- Job: holds the roots of two quadcopter arms down on the bottom plate. One is used at each end of the craft.
- Datum: craft's centre, x across, y toward the end served; heights from the arms' top faces.
- Arms: roots 15 mm wide, at 25.5° to x, meeting at x = 0.
- M3 screws come up from below. Those at (±17.0, 40.5) go on into 5 mm posts standing on this part. Those at (±20.7, 32.7) end here, and must come undone from below with one tool when an arm is changed.
- Neighbours in the same layer: a circuit board reaching y = 20, and an antenna mount starting at y = 47.3.
- At the rear, a video transmitter 18 × 22 mm is taped on top, and its 1.1 mm antenna cable rises at (0, 40).
- Load: each arm lifts with about 100 N near its screws.
- 3,000 a year.

The plate lies flat on both arms and needs only an outline and holes, so it is routed from phenolic laminate sheet. That is cheap and needs no tool of its own.

The inner screws need threads that cannot turn. I press M3 broaching nuts into 4.2 mm holes from above, so the screws pull them onto the plate. Such a nut wants 1.53 mm of sheet and 4.45 mm to an edge. That sets the thickness at 1.6 mm and keeps the plate's edge 4.7 mm from the nut's centre. The outer holes are 3.2 mm, clear for screws that end in the posts.

A tongue follows each arm outward past the screws. The inner edge is at y = 21.5, 1.5 mm from the circuit board, and the outer edge at 47, just short of the antenna mount. A 3.2 mm hole at (0, 40) passes the cable. The outline is symmetrical about x = 0, so the same plate turned by 180° serves the other end.

The model, in FreeCAD:

```python
"""Clamp plate."""

import math
import FreeCAD as App
import Part
from FreeCAD import Vector

WHEELBASE, DIAGONAL = 230, 38  # motor to motor across the craft; the diagonal's angle to the cross axis
MOTOR_X, MOTOR_Y = (WHEELBASE / 2 * f(math.radians(DIAGONAL)) for f in (math.cos, math.sin))
ARM_SWEEP = 25.5  # each arm's angle to the cross axis
M3_CLEAR = 3.2
ROOT_W = 15
ROOT_FLARE = (-77, -67)
ARM_SCREW_X, ARM_SCREW_Y = -79.5, 4.3
CLAMP_T = 1.6
PLATE_REAR = 47
CLAMP_FRONT = 21.5
LOBE_END, LOBE_W = -66, 10.4  # the tongue of either plate on an arm
PRESS_NUT_HOLE, PRESS_NUT_EDGE = 4.2, 4.5  # an M3 broaching nut wants 1.53 of sheet, and 4.45 from its centre to an edge
PIGTAIL_Y, PIGTAIL_HOLE = 40, 3.2


def sin(angle):
    return math.sin(math.radians(angle))


def cos(angle):
    return math.cos(math.radians(angle))


def along_arm(u, v, sx=1, sy=1):
    """A point of an arm on the deck; sx and sy say which arm."""
    return sx * (MOTOR_X + u * cos(ARM_SWEEP) - v * sin(ARM_SWEEP)), sy * (MOTOR_Y + u * sin(ARM_SWEEP) + v * cos(ARM_SWEEP))


def both(points):
    return [(side * x, y) for x, y in points for side in (1, -1)]


def outline(*corners):
    """A closed outline through corners (x, y, radius)."""
    points = [Vector(x, y, 0) for x, y, r in corners]
    arcs = []
    for i, point in enumerate(points):
        radius = corners[i][2]
        back = (points[i - 1] - point).normalize()
        ahead = (points[(i + 1) % len(points)] - point).normalize()
        half = back.getAngle(ahead) / 2
        setback = radius / math.tan(half)
        middle = (back + ahead).normalize() * (radius / math.sin(half) - radius)
        arcs.append((point + back * setback, point + middle, point + ahead * setback))
    edges = []
    for i, (start, middle, end) in enumerate(arcs):
        edges.append(Part.Arc(start, middle, end).toShape())
        edges.append(Part.LineSegment(end, arcs[(i + 1) % len(arcs)][0]).toShape())
    return Part.Face(Part.Wire(edges))


def symmetric(*corners):
    """An outline from the corners of its +x half."""
    return outline(*corners, *[(-x, y, r) for x, y, r in reversed(corners)])


OUTER_SCREW, INNER_SCREW = along_arm(ARM_SCREW_X, ARM_SCREW_Y), along_arm(ARM_SCREW_X, -ARM_SCREW_Y)


def lobe(sy, flank=ROOT_W / 2 + 0.3):
    """The corners of a plate's tongue on an arm, from the craft's middle outward."""
    return [(*along_arm(ROOT_FLARE[0] - 1, -flank, 1, sy), 12), *[(*along_arm(LOBE_END, v, 1, sy), 3.5) for v in (-LOBE_W / 2, LOBE_W / 2)]]


def hole(x, y, radius):
    return Part.makeCylinder(radius, CLAMP_T + 2, Vector(x, y, -1))


plate = symmetric(
    (14, CLAMP_FRONT, 4),
    *lobe(1, ARM_SCREW_Y + PRESS_NUT_EDGE),
    (*along_arm(LOBE_END - 6, LOBE_W / 2 + 0.8), 4),
    (18.5, PLATE_REAR, 4),
).extrude(Vector(0, 0, CLAMP_T))

holes = [hole(x, y, M3_CLEAR / 2) for x, y in both([OUTER_SCREW])]
holes += [hole(x, y, PRESS_NUT_HOLE / 2) for x, y in both([INNER_SCREW])]
holes.append(hole(0, PIGTAIL_Y, PIGTAIL_HOLE / 2))

result = plate.cut(holes)
Part.show(result)
```
